Between a laser cutter's table and the bellows over its rail there is a gap into which slag and small parts would fall. This strip closes it on the right. All widths are from the table's middle: the slats end at 790 mm, an upright shield plate stands from 795 to 807 mm, and the bellows begin at 855 mm. The shield's top edge is 755 mm above the floor and is the only support. In height, the slats' teeth begin at 760 mm and sheets slide over their tips at 780. Lengthwise, a deck ends 405 mm and a lid begins 3450 mm from the bed's front. Sparks land on the strip, and a foot may press its outer edge with 500 N over about 100 mm. One per machine makes 300 a year.

Sparks and falling offcuts would soon ruin thin sheet, and the strip is held at one edge only. I cut it from 5 mm S235 plate by laser, 60 mm wide and 3,043 mm long.

It spans from 792 to 852 mm. That leaves 2 mm to the slats, so they lift out freely, and 3 mm to the moving bellows. Each end has 1 mm to its neighbour. The outer edge stands 45 mm past the shield. With 500 N there, 22.5 N m on 100 x 5 mm gives 54 MPa. The nearest screw, 6 mm inside the shield's outer edge, then pulls with up to 3.8 kN, which an M5 bears.

Its top comes to 760 mm, level with the roots of the teeth and 20 mm below a sliding sheet. Screw heads must not catch scrap when the strip is swept, so six M5 countersunk screws hold it to the shield's top edge, 580 mm apart. The countersinks meet their 5.5 mm holes 2.85 mm down and leave 2.15 mm of plate below.

The model, in CadQuery:

```python
"""Right edge strip."""

import cadquery as cq

FIELD_Y = 1930
DECK_Z = 760
SEAM = 1
DECK_Y = 405
SHIELD_X = 795
SHIELD_T = 12
SHIELD_Z = (560, 755)
STRIP_X, STRIP_Y = (792, 852), (DECK_Y + SEAM, 3449)
SCREW_D = 5
CLEARANCE = 5.5

result = (
    cq.Workplane("XY", origin=(STRIP_X[0], STRIP_Y[0], SHIELD_Z[1]))
    .box(STRIP_X[1] - STRIP_X[0], STRIP_Y[1] - STRIP_Y[0], DECK_Z - SHIELD_Z[1], centered=False)
    # Clearance holes, countersunk for flat heads.
    .faces(">Z")
    .workplane(origin=(SHIELD_X + SHIELD_T / 2, FIELD_Y, DECK_Z))
    .rarray(1, 580, 1, 6)
    .cskHole(CLEARANCE, 2 * 1.12 * SCREW_D, 90)
)
```
